- An arm leaves a plate washer's housing through a window and moves up and down in it. This part keeps splashes from getting in through the window, at every height.
- Datum: the arm's centre at height 0. The arm is 28 x 28 and travels from -8 to +22.
- The window is 32 wide, centred on the arm, and runs from -25 to +39.
- The arm is bolted to a slide inside. The slide's face is 28 wide and has M3 threads on the centre line at -18 and +22.
- The housing's inner wall stands about 5 mm in front of that face; fixed shelves begin 2 mm behind it.
- Splashes of salt buffer, no load.
- Yearly need: 300.

The shield rides on the slide, so it must cover the window from both ends of the travel. The height follows: 64 of window, 30 of travel and 2 spare at each end make 98. At 48 wide it overlaps the window by 8 on each side.

There is room for a flat sheet only, with 5 mm in front and 2 mm behind. I take 1 mm aluminium 5052, cut by laser and powder coated against the salt. It stands about 4 mm off the wall and doesn't rub. That gap makes it a splash guard and not a seal.

The arm passes through a 29 mm square opening, 0.5 clear all round, and sits directly on the slide's face. The shield therefore isn't clamped in the arm's joint and can't tilt it. Two 3.4 mm holes above and below the opening take its own screws.

The model, in CadQuery:

```python
"""Splash shield.

Origin: the arm's centre, on the slide's face; y is up. BAR_Z and SHIELD_SCREW_ZS are heights above the bench, with the arm at height 0.
"""

import cadquery as cq

CLEAR = {3: 3.4, 4: 4.5}
BAR_Z = 98
BAR_H = 28
HEEL_W = 28
SHIELD_W, SHIELD_H, SHIELD_T, SHIELD_SCREW_ZS = 48, 98, 1, [80, 120]

window = (
    cq.Workplane("XY")
    .box(HEEL_W + 1, BAR_H + 1, SHIELD_T, centered=(True, True, False))
    .edges("|Z")
    .fillet(0.5)
)

shield = (
    cq.Workplane("XY")
    .box(SHIELD_W, SHIELD_H, SHIELD_T, centered=(True, True, False))
    .edges("|Z")
    .fillet(3)
    .cut(window)
    .faces(">Z")
    .workplane(origin=(0, 0, SHIELD_T))
    .pushPoints([(0, z - BAR_Z) for z in SHIELD_SCREW_ZS])
    .hole(CLEAR[3])
)

result = shield
```
